A landing leg folds up through 76.5 degrees on this pin. The pin lies level and passes through a fixed aluminium lug, 10 mm thick, and the two ears of the leg's aluminium fork. The fork is 22 mm across its outer flats, with a 10.2 mm slot for the lug, and all the bores are 6 mm.

A latch close to the hinge keeps the leg open, so a hard landing loads the pin with about 820 N, crosswise. Crews move the leg by hand, several times a day, on wet grass or gravel. They must be able to take a bent leg off on site with hand tools, from either side, and nothing may stick out far enough to snag. The year's need is 1,200.

Wet grass and a hard-working bore call for stainless, and 420 is stronger than the free-cutting grades. I turn the pin from bar to 5.97 mm, which leaves 0.03 mm of play, and make it 22 mm long, flush with the fork's flats.

Both ends are tapped M3, 6.5 mm deep, for a low screw and washer. It takes two keys, one in each screw, since the round pin can turn along with a single one. Whichever screw gives first, the pin is pushed out from that end, with the other screw still in it. A headed pin would come out one way only.

The threads reach past the planes where the load shears the pin, so I check it there: 820 N over two rings of 21 mm² is 20 MPa. The middle 6 mm stays solid, since the drill stops 8 mm from each end. Bending there comes to about 110 MPa. A 0.3 mm chamfer helps the pin through three bores.

CAD program (build123d, mm):

```python
"""Hinge pin."""

from build123d import *

TAP_DRILL = {2.5: 2.05, 3: 2.5, 4: 3.3, 5: 4.2}
HINGE_D = 6
HINGE_PLAY = 0.03
HINGE_TAP = 6.5
HINGE_DRILL = 8
FORK_FLATS = 22

with BuildPart() as pin:
    Cylinder((HINGE_D - HINGE_PLAY) / 2, FORK_FLATS)
    chamfer(pin.edges().filter_by(GeomType.CIRCLE), 0.3)
    for end in (Rot(), Rot(180, 0, 0)):
        with Locations(end * Pos(0, 0, FORK_FLATS / 2)):
            Hole(3 / 2, HINGE_TAP)
            Hole(TAP_DRILL[3] / 2, HINGE_DRILL)

result = pin.part
```
